- One sheet of the 42 mm long core of a servo motor's stator: twelve coils, one to a tooth, round an eight-pole rotor.
- Datum: axis; 0° at the housing's keyway.
- Housing: aluminium bore 55 H7, with a keyway 3 wide that reaches 28.1 from the axis. The core is shrunk in and must not turn at 3.05 N m, also when hot.
- Inside: the rotor is 31.4 across; a 32 mm bearing must pass through at assembly.
- Flux: about 0.29 mWb a tooth, at up to 333 Hz.
- Winding: 270 turns a coil, laid by a needle that needs a way of 1.44 mm, past a liner 0.2 thick on each wall.
- End insulators: pegs 1.5 across on radius 25.2, at 45°, 165°, 195° and 315°.
- Winding at about 120 °C.
- 840,000 sheets a year, at 84 a motor.

At 840,000 a year a progressive die is the obvious tool, and M400-50A in 0.5 mm keeps eddy losses bearable at 333 Hz.

The bore is 32.2 mm: the bearing slides through with 0.1 mm a side, and the rotor runs with 0.4. The teeth are 4.2 mm wide, which gives 0.29 mWb/(4.2 × 42 mm²) = 1.6 T. Wider teeth would take copper room from the slots. The back iron is 2.1 mm behind the middle of the slots.

The slot mouths are 2 mm. With the liner on both walls 1.6 mm is left, and the needle passes.

Outside, the sheet is 55.1 mm, so that it is tight in the housing. Since heat loosens that fit, a tab 2.8 mm wide stands 0.4 mm out into the keyway. It has 0.2 mm of play and only acts as a stop. Four 1.6 mm holes take the insulators' pegs.

The part in CadQuery (millimetres):

```python
"""Stator lamination."""

import math
import cadquery as cq

BORE = 55
STATOR_KEY_W, STATOR_KEY_TO = 3, 28.1  # keeps the stator from turning when the body is hot
SLOTS = 12
SHEET_T = 0.5
STATOR_D = BORE + 0.1
STATOR_BORE = 32.2
TOOTH_W = 4.2
SHOE_AT, YOKE_AT = 17.2, 24.6  # ends of a tooth's flank, from the axis
SLOT_MOUTH = 2
SLOT_R = 0.4
PEG_AT = 25.2
PEG_HOLE = 1.6
PEG_ANGLES = (45, 165, 195, 315)  # uneven, so that an end insulator goes on one way only
TAB_PLAY, TAB_CLEAR = 0.2, 0.15  # across the tab in its keyway, and at its tip


def polar(radius, angle):
    return radius * math.cos(math.radians(angle)), radius * math.sin(math.radians(angle))


def turned_by(point, angle):
    cos, sin = polar(1, angle)
    return point[0] * cos - point[1] * sin, point[0] * sin + point[1] * cos


def prism(points):
    """A closed outline, as thick as the sheet; a third number rounds that corner."""
    body = cq.Workplane("XY").polyline([point[:2] for point in points]).close().extrude(SHEET_T)
    for x, y, *radius in points:
        if radius:
            body = body.edges(cq.selectors.NearestToPointSelector((x, y, SHEET_T / 2))).fillet(radius[0])
    return body


HALF_PITCH = 180 / SLOTS
PEGS = [polar(PEG_AT, angle) for angle in PEG_ANGLES]


def slot_wall(mouth, ends):
    """One slot's wall about +x. From each side of a mouth of that width it runs on to x = ends."""
    flank = TOOTH_W / 2
    cos, sin = polar(1, HALF_PITCH)
    tip = (SHOE_AT * sin - mouth / 2) / cos
    half = [
        (ends, -mouth / 2),
        turned_by((SHOE_AT, tip), -HALF_PITCH),
        (*turned_by((SHOE_AT, flank), -HALF_PITCH), SLOT_R),
        (*turned_by((YOKE_AT, flank), -HALF_PITCH), SLOT_R),
    ]
    return [*half, (YOKE_AT / cos, 0, SLOT_R), *[(x, -y, *rest) for x, y, *rest in half[::-1]]]


tab = (
    cq.Workplane("XY")
    .box(STATOR_KEY_TO - TAB_CLEAR, STATOR_KEY_W - TAB_PLAY, SHEET_T, centered=(False, True, False))
    .edges("|Z and >X")
    .fillet(0.25)
)

sheet = (
    cq.Workplane("XY")
    .circle(STATOR_D / 2)
    .extrude(SHEET_T)
    .union(tab)
    .cut(cq.Workplane("XY").circle(STATOR_BORE / 2).extrude(SHEET_T))
)

slot = prism(slot_wall(SLOT_MOUTH, STATOR_BORE / 2 - 1.5))
for i in range(SLOTS):
    sheet = sheet.cut(slot.rotate((0, 0, 0), (0, 0, 1), i * 360 / SLOTS))

sheet = sheet.cut(cq.Workplane("XY").pushPoints(PEGS).circle(PEG_HOLE / 2).extrude(SHEET_T))

result = sheet
```
